- Protects a fisheye camera (150°) and an infrared depth sensor in the nose of a robotic mower; both look through it.
- Datum: centre of the window's seat, x across, y up.
- Seat: a flat-bottomed recess 80 x 38 mm, with an opening 68 x 28 mm in its floor.
- Camera lens at x 15, its tip 0.5 mm behind the seat's floor; depth sensor's lenses at x −23 and −8, a little further back.
- Nothing may touch the lenses when a twig presses on the window with 82 N. The twig passes above the bumper, which doesn't feel it, so both drive wheels push on with their rated 4.5 N m at 110 mm radius.
- Rain, hose, sun, wet grass; it gets wiped clean.
- Needed: 100,000 a year.

Two sensors need one clear, flat pane that passes visible and near-infrared light and does not shatter. Clear PC does this, and a plain plate is quickly moulded. Bare PC yellows in the sun, though, and grit scratches it when it is wiped. So the pane is moulded in a clear UV-stabilised grade, and its front face then gets a clear hard coat, about 0.01 mm thick.

At 78 x 36 mm it drops into the recess with 1 mm all round for adhesive and rests on a land of 5 mm at the ends and 4 mm along the long sides.

The thickness follows from the 0.5 mm in front of the camera. A 2 mm plate over the 28 mm span gives 0.174 x 82 x 28² / (2350 x 2³) = 0.60 mm under the twig, which is 0.1 mm too much and can touch the camera's lens. So the plate is 2.5 mm thick, which gives 0.30 mm and leaves 0.2 mm free. From the lens tip, the 75° half angle then spreads to 3 x tan 75° = 11 mm at the front face, well inside the 18 mm half height.

The edges have 2° of draft and the corners a 2 mm radius.

The model, in OpenSCAD:

```openscad
// Sensor window.

$fn = 96;

WINDOW = [78, 36, 2.5];  // so thick that a twig can't press it against the camera's lens; the hard coat goes on the face at high z

function lean(height, draft) = abs(height) * tan(draft);

// A pad with rounded corners, which narrows by the draft on its way up.
module block(width, length, radius, height, draft) {
    hull()
        for (x = [-1, 1], y = [-1, 1])
            translate([x * (width / 2 - radius), y * (length / 2 - radius), 0])
                cylinder(h = height, r1 = radius, r2 = radius - lean(height, draft));
}

block(WINDOW[0], WINDOW[1], 2, WINDOW[2], draft = 2);
```
